- Guides a sliding spindle and turns with it through 90 degrees, in a placing head.
- Datum: underside of the bearing block, z = 0.
- Spindle: 7.96 mm, hardened, 35 mm stroke at 200 mm/s. Its end reaches z = -94, and the tip of the nozzle in it z = -108.
- Two 6802 bearings (15 mm bore) at z = 2 to 7 and 13 to 18, with a loose spacer between. The sleeve enters from above.
- A crank with a 15 mm bore sits at z = 20 to 28. An M4 x 0.5 key screw passes through it radially at z = 24 and must be held here; its 2.5 mm dog reaches on into the spindle's keyway.
- A jaw carrier with a 13 mm bore sits at z = -37 to -24. A cone-pointed M4 screw at z = -30.5, 45 degrees from the key screw, sets its angle.
- Torque 0.095 N m.
- 300 a year.

Bronze against a hardened spindle lets one piece be both plain bearing and turning shaft. The 8 mm bore runs the full 65 mm. With 0.04 mm of play, the nozzle's tip, 71 mm below the sleeve, can stray 0.02 + 0.04 × 71 / 65 = 0.06 mm. A shorter guide would let it stray further.

The bearing seat is 15 mm in diameter. A 17.5 mm shoulder above and a circlip groove below hold the two inner rings and the spacer. Both ends are 14.97 mm, so the lower end passes the bearings and the crank slips on.

A 13 mm long spigot at the foot forms a shoulder that the jaw carrier stands against. A small countersunk spot takes the cone screw. The 3.5 mm wall at the crank holds the key screw's thread. Without thread and spot, the sleeve could hold neither crank nor carrier at its angle. So it has an M4 x 0.5 thread through one wall into the bore at z = 24, and at z = -30.5, 45 degrees anticlockwise from the thread as seen from above, a 1.5 mm hole 1.2 mm deep, countersunk at 90 degrees to 3 mm.

It is turned from bar, with bore and bearing seats in one chucking so that they run true. One jig places thread and spot, which fixes the jaws' angle to the crank.

The model, in build123d:

```python
"""Sleeve. z = 0 is its foot, 37 mm below the bearing block's underside."""

from collections import defaultdict
from build123d import *

BLOCK_Z = 1029
BLOCK_T = 18
BLOCK_TOP = BLOCK_Z + BLOCK_T
BEARING_D = 15
BEARING_LIP = 2
SLEEVE_END_D = BEARING_D - 0.03
SLEEVE_Z, SHOULDER_D, SHOULDER_T, CLIP_GROOVE, CLIP_W = 992, 17.5, 2, 14.3, 1.1  # groove for a 15 x 1 circlip
SPIGOT_D, SPOT_D = 13, 3  # a cone-pointed screw in the spot clocks the carrier to the crank
CRANK_Z = BLOCK_TOP + SHOULDER_T
CRANK_T = 8
SPINDLE_D = 8
KEY_SCREW_D, KEY_PITCH = 4, 0.5
CARRIER_FLOOR = 1005
LEAD_IN, REAM_STOCK, POINT = 0.3, 0.2, 0.3  # chamfer on seats; left for the reamer; a drill's point over its diameter
BORES = defaultdict(list)  # piece: its holes


class Bore:
    """A drilled hole, in its piece's coordinates. head: across its 90 degree countersink."""

    def __init__(self, kind, at, along, d, depth, through, pitch=0, head=0):
        self.kind, self.at, self.along, self.d, self.depth, self.through = kind, at, along, d, depth, through
        self.full, self.pitch, self.head, self.sink = depth, pitch, head, 0


def core(bore):
    """The drill that opens a hole."""
    if bore.kind == "reamed":
        return round(bore.d - REAM_STOCK, 1)
    return round(bore.d - bore.pitch, 2)


def drill(piece):
    """All the drilled, tapped and reamed holes of a piece."""
    tools = []
    for bore in BORES[piece]:
        r, small = bore.d / 2, core(bore) / 2
        profile = [(0, 0), (r, 0)]
        if bore.sink:
            profile[1:] = [(bore.head / 2, 0), (bore.head / 2, bore.sink), (r, bore.sink)]
        elif bore.head:
            profile[1:] = [(bore.head / 2, 0), (r, bore.head / 2 - r)]
        if bore.through:
            profile += [(r, bore.depth), (0, bore.depth)]
        else:
            profile += [(r, bore.full), (small, bore.full)] * (small < r) + [(small, bore.depth), (0, bore.depth + 2 * POINT * small)]
        section = Face(Wire.make_polygon([(x, 0, z) for x, z in profile]))
        tools.append(Solid.revolve(section, 360, Axis.Z).moved(Location(Plane(bore.at, z_dir=bore.along))))
    if tools:
        add(tools, mode=Mode.SUBTRACT)


def turned(profile, mode=Mode.ADD):
    """A profile of (radius, z), revolved about z."""
    with BuildSketch(Plane.XZ) as section:
        Polygon(*profile, align=None)
    revolve(section.sketch, Axis.Z, mode=mode)


r, end, bore, top = BEARING_D / 2, SLEEVE_END_D / 2, SPINDLE_D / 2, CRANK_Z + CRANK_T - SLEEVE_Z
clip, shoulder = BLOCK_Z + BEARING_LIP - SLEEVE_Z, BLOCK_TOP - SLEEVE_Z
spigot, seat = end - (BEARING_D - SPIGOT_D) / 2, CARRIER_FLOOR - SLEEVE_Z
way = Vector(1, 0, 0).rotate(Axis.Z, -45)  # toward the cone screw; the key screw is at -90 degrees
BORES["Sleeve"] = [
    Bore("tapped", (0, -r, top - CRANK_T / 2), (0, 1, 0), KEY_SCREW_D, r - bore + 0.6, True, pitch=KEY_PITCH),  # the key screw's thread, through one wall
    Bore("clear", way * spigot + Vector(0, 0, seat / 2), -way, 1.5, 1.2, False, head=SPOT_D),  # the cone screw's spot
]
with BuildPart() as sleeve:
    turned([(bore, 0), (spigot - 0.5, 0), (spigot, 0.5), (spigot, seat), (end - LEAD_IN, seat), (end, seat + LEAD_IN),
            (end, clip - CLIP_W), (CLIP_GROOVE / 2, clip - CLIP_W), (CLIP_GROOVE / 2, clip), (r, clip),
            (r, shoulder), (SHOULDER_D / 2, shoulder), (SHOULDER_D / 2, shoulder + SHOULDER_T), (end, shoulder + SHOULDER_T),
            (end, top - 0.5), (end - 0.5, top), (bore + LEAD_IN, top), (bore, top - LEAD_IN)])
    drill("Sleeve")

result = sleeve.part
```
